One long side of a portable device's floor base closes the 302 mm between two welded corner elbows, flush with their 22 mm square faces; each elbow's spigot, 17.8 mm square, enters it by 4 mm. On its inner face, at mid-height, it carries an upright plate by three M5 screws 57, 87.5 and 118 mm from the knee end. The plate must lie flat, its screws can be reached only from the plate's side, and it brings about 70 N at a clamp up to 130 mm above the rail's middle. Ten are needed a year, for dry rooms and regular wiping.

The elbows call for a 22 mm square section with a bore just over 17.8 mm. Square 6061-T6 tube with a 2 mm wall has an 18 mm bore, welds well and only needs sawing to 302 mm.

The plate's load makes 70 × 0.13 = 9 N m. Over the 61 mm between the outer screws that is about 150 N, little for M5. The thread is the problem: a 2 mm wall holds only two and a half turns of M5, and nobody can reach a nut inside. So I drill three 7 mm holes through the inner wall for blind rivet nuts and countersink each to 9 mm. The nuts' heads then sink level with the tube and the plate lies flat. The outer wall stays whole.

The model, in CadQuery:

```python
"""Base rail."""

import cadquery as cq

NUT_HOLE, NUT_HEAD_D = 7, 9  # M5 blind rivet nut, countersunk so that plates lie flat on the tube
TUBE, TUBE_R = 22, 4
TUBE_WALL = 2
HALF = TUBE / 2
CORNER_LEG = 15
TILT_PLATE_SCREWS = (-260, -229.5, -199)
BASE_L = 354
BASE_X = TUBE - BASE_L
BASE_RAIL_L = -BASE_X - 2 * CORNER_LEG


def rounded_bar(width, radius, length):
    """A square bar along x with rounded long edges."""
    return cq.Workplane("YZ").rect(width, width).extrude(length).edges("|X").fillet(radius)


length = BASE_RAIL_L
holes = [(0, x - BASE_X - CORNER_LEG) for x in TILT_PLATE_SCREWS]

tube = rounded_bar(TUBE, TUBE_R, length).cut(
    rounded_bar(TUBE - 2 * TUBE_WALL, TUBE_R - TUBE_WALL, length)
)

result = (
    tube.copyWorkplane(cq.Workplane("ZX", origin=(0, HALF, 0)))
    .pushPoints(holes)
    .cskHole(NUT_HOLE, NUT_HEAD_D, 90, depth=2 * TUBE_WALL)
)
```
